The robot's two shoulder roll drives need a common wall, which is also the front end of its frame. X is measured from the robot's middle, Z from the floor.

The drives' axes are at X ±50, Z 274. Each drive has a 49.96 mm pilot and six M3 threads on a 61 mm circle, the first at 30 degrees; its turning output, 39 mm across, passes through the wall. The upper tray rests on the wall at Z 344 and the lower tray hangs under it at Z 218, both with M3 screws at X ±38. The side plates lie against it at X ±84.5, with M3 screws at Z 249 and 264. An M2.5 screw for a trim piece comes in on each side at Z 284. Leads must pass near X 0 at Z 255 and Z 324.

Each shoulder can bend the wall with 25.5 N m. 2,000 a year, inside the torso.

One flat plate does all this: 6.35 mm 6061, cut by laser, then bored, its edges tapped in a jig, and anodised. A folded sheet would need added nuts at every edge; this plate is thick enough for M3 threads in its edges, drilled 8.5 mm deep.

Two 50 mm bores centre the drives, with six 3.4 mm holes round each. The plate is 169 mm wide at the shoulders and 100 mm at the trays. The side threads pass the drives' screw holes with 2 mm of metal left.

An upright slot 18 mm wide and a level one 22 mm wide pass the leads; a third, 9 mm wide, runs along the foot. At the axes' height 25.5 mm of plate remain for each shoulder. If all the bending went through that, it would see 6 x 25,500 / (25.5 x 6.35²) = 149 MPa, against a yield of about 240.

CAD program (OpenSCAD, mm):

```openscad
// Front bulkhead, lying flat: Y here is the height Z above the floor, and Z here runs through the plate's thickness, from its middle.

$fn = 96;
eps = 0.01;

ROLL_X = 50;  // all four roll axes run fore and aft, this far from the middle
SHOULDER_Z = 274;
PLATE = 6.35;
CLEAR = 3.4;
function pitch(size) = size == 3 ? 0.5 : 0.45;
MOUNT_PCD = 61;
MOUNT_PILOT = 50;
FRAME_TOP = 344;
FRONT_BOTTOM = 218;
FRAME_W = 100;
FRAME_SCREWS = [-38, 38];
SCOOP_SCREW_Z = 284;
SIDE_X = 84.5;
SIDE_SCREWS = [249, 264];
EDGE_TAP = 6.5;
EDGE_DRILL = 8.5;

// Blind tapped hole, down from its mouth at z = 0.
module blind_tap(size) {
    translate([0, 0, -EDGE_TAP])
        cylinder(d = size, h = EDGE_TAP + eps);
    translate([0, 0, -EDGE_DRILL])
        cylinder(d = size - pitch(size), h = EDGE_DRILL + eps);
}

module slot(a, b, width) {
    hull()
        for (p = [a, b])
            translate(p) circle(d = width);
}

module outline() {
    w = FRAME_W / 2 - 6;
    hull()
        for (side = [-1, 1], c = [
            [w, FRONT_BOTTOM + 6, 6],
            [SIDE_X - 6, SIDE_SCREWS[0] - 2, 6],
            [SIDE_X - 3, SCOOP_SCREW_Z + 3, 3],
            [w, FRAME_TOP - 6, 6]
        ])
            translate([side * c[0], c[1]]) circle(r = c[2]);
}

// Pilot bore and screw holes of one roll drive.
module roll_mount() {
    circle(d = MOUNT_PILOT);
    for (a = [30:60:330])
        rotate(a) translate([MOUNT_PCD / 2, 0]) circle(d = CLEAR);
}

// A flat piece, cut from plate and then drilled and bored; z = 0 is its middle.
module plate() {
    linear_extrude(height = PLATE, center = true)
        difference() {
            outline();
            slot([-28, 324], [28, 324], 22);
            slot([0, 246], [0, 296], 18);
            slot([-30, 229], [30, 229], 9);
            for (x = [-ROLL_X, ROLL_X])
                translate([x, SHOULDER_Z]) roll_mount();
        }
}

// The tapped holes in the bulkhead's edge.
module edge_taps() {
    for (x = FRAME_SCREWS) {
        translate([x, FRAME_TOP, 0]) rotate([-90, 0, 0]) blind_tap(3);
        translate([x, FRONT_BOTTOM, 0]) rotate([90, 0, 0]) blind_tap(3);
    }
    for (way = [-1, 1]) {
        for (z = SIDE_SCREWS)
            translate([way * SIDE_X, z, 0]) rotate([0, way * 90, 0]) blind_tap(3);
        translate([way * SIDE_X, SCOOP_SCREW_Z, 0]) rotate([0, way * 90, 0]) blind_tap(2.5);
    }
}

difference() {
    plate();
    edge_taps();
}
```
